- What it holds: the servo drive of one track motor on a seabed crawler, dry at 100 m of depth (1.0 MPa).
- It sits on the flat end cap of the motor's housing, 110 across. Datum: the cap's centre.
- Cap: a 16 mm hole for leads in the middle, and four M4 threads at ±10 and ±9. Eight M4 screws on a 100 circle stand 4.5 proud, on washers 8 across; two lie on the box's long axis.
- Servo drive: foot 35 x 29, two M3 screws 28 apart, 15 high with its plugs. Its heat must reach the sea.
- Supply: one bulkhead connector, 5/8-18 UNF, 18 long, with a 17 x 1.5 O-ring under its head, pointing along the long axis.
- A flat lid closes it. The box must conduct to the cap, for the anodes' sake.
- 40 a year.

Heat and pressure both ask for solid metal, so the box is milled from an aluminium block in two set-ups on five axes. It is 122 x 60 x 28, with 12 mm walls and a 9 mm floor.

It reaches from -30 to 92, past the cap's edge, so the sea touches the floor near the servo drive, which is screwed down at 46. A pocket 9 across and 5 deep clears the cap screw at 50 and leaves 4 mm of floor.

The connector's thread uses the whole 12 mm end wall. Its axis is 17 up, which keeps the O-ring's seat on the flat face.

Two grooves, 2.8 x 1.5, take 2 mm cord with 25% squeeze: a ring of 44 underneath, round the lead hole and the four screws, and one under the lid. Six M4 threads outside the upper groove hold the lid. The anodising is masked under the screws' toothed washers, so they conduct.

The part in FreeCAD (millimetres):

```python
"""Junction box."""

import math
import FreeCAD as App
import Part
from FreeCAD import Vector

RIM_PCD = 100
LEAD_HOLE = 16
SERVO_X = 46
BOX_FROM = -30
BOX_TO = 92
BOX_W = 60
BOX_H = 28
BOX_FLOOR = 9
BOX_WALL = 12
BOX_PORT_Z = 17
BOX_L, BOX_MID = BOX_TO - BOX_FROM, (BOX_TO + BOX_FROM) / 2
BOX_GROOVE = (2.8, 1.5)
POWER = 15.875
COARSE = {3: 0.5, 4: 0.7, 5: 0.8, 6: 1, 8: 1.25, 12: 1.75}
CLEARANCE = {3: 3.4, 4: 4.5, 5: 5.5, 6: 6.6, 8: 9}
DOWN = Vector(0, 0, -1)
WEST = Vector(-1, 0, 0)


def holes(points, along, d, depth):
    """Like holes that enter at the points and run along one way."""
    return [Part.makeCylinder(d / 2, depth, p, along) for p in points]


def clear(m, points, along, depth):
    return holes(points, along, CLEARANCE[m], depth)


def tapped(m, points, along, length):
    """Blind tapped holes, drilled deeper than the thread and with a conical end."""
    pitch = COARSE[m]
    r = round((m - pitch) * 20) / 20 / 2
    depth = length + math.ceil(2 * pitch)
    cutters = []
    for p in points:
        thread = Part.makeCylinder(m / 2, length, p, along)
        core = Part.makeCylinder(r, depth, p, along)
        tip = Part.makeCone(r, 0, 0.6 * r, p + along * depth, along)
        cutters.append(thread.multiFuse([core, tip]).removeSplitter())
    return cutters


def grid(xs, ys, z):
    return [Vector(x, y, z) for x in xs for y in ys]


def both(v):
    return (-v, v)


def slab(length, width, radius, height, x=0, z=0):
    block = Part.makeBox(length, width, height, Vector(x - length / 2, -width / 2, z))
    return block.makeFillet(radius, [e for e in block.Edges if e.BoundBox.ZLength > height / 2])


def seal_groove(track, width, depth, x=0, z=0):
    """An O-ring groove, down from z, along a rounded rectangle (length, width, radius)."""
    length, across, radius = track
    outer = slab(length + width, across + width, radius + width / 2, depth, x, z - depth)
    inner = slab(length - width, across - width, radius - width / 2, depth, x, z - depth)
    return outer.cut(inner)


BOX_SCREW_AT, SERVO_SCREW_X = (both(10), both(9)), both(14)
BOX_SEAL = (BOX_L - 2 * BOX_WALL + 5, BOX_W - 2 * BOX_WALL + 5, 9)
BOX_RING_D = 44
BOX_LID_AT = grid([BOX_MID + a for a in (-48, 0, 48)], both(BOX_W / 2 - 4.2), BOX_H)
BOX_SCREWS = clear(4, grid(*BOX_SCREW_AT, BOX_FLOOR), DOWN, BOX_FLOOR)
BOX_PORT = holes([Vector(BOX_TO, 0, BOX_PORT_Z)], WEST, POWER, BOX_WALL)
BOX_HOLES = (BOX_SCREWS
             + holes([Vector(0, 0, BOX_FLOOR)], DOWN, LEAD_HOLE, BOX_FLOOR)
             + tapped(4, BOX_LID_AT, DOWN, 12)
             + tapped(3, grid([SERVO_X + x for x in SERVO_SCREW_X], [0], BOX_FLOOR), DOWN, 5.5))
BOX_RELIEF = (RIM_PCD / 2, 9, 5)  # over one of the cap's screws: place, diameter, depth


def junction_cavity():
    return slab(BOX_L - 2 * BOX_WALL, BOX_W - 2 * BOX_WALL, 6.5, BOX_H - BOX_FLOOR, BOX_MID, BOX_FLOOR)


def junction_underside():
    outer = Part.makeCylinder((BOX_RING_D + BOX_GROOVE[0]) / 2, BOX_GROOVE[1])
    inner = Part.makeCylinder((BOX_RING_D - BOX_GROOVE[0]) / 2, BOX_GROOVE[1])
    return outer.cut(inner)


box = slab(BOX_L, BOX_W, 10, BOX_H, BOX_MID)
box = box.cut(junction_cavity())
box = box.cut(seal_groove(BOX_SEAL, *BOX_GROOVE, BOX_MID, BOX_H))
box = box.cut(junction_underside())
box = box.cut(Part.makeCylinder(BOX_RELIEF[1] / 2, BOX_RELIEF[2], Vector(BOX_RELIEF[0], 0, 0)))
for hole in BOX_HOLES + BOX_PORT:
    box = box.cut(hole)

result = box.removeSplitter()
Part.show(result)
```
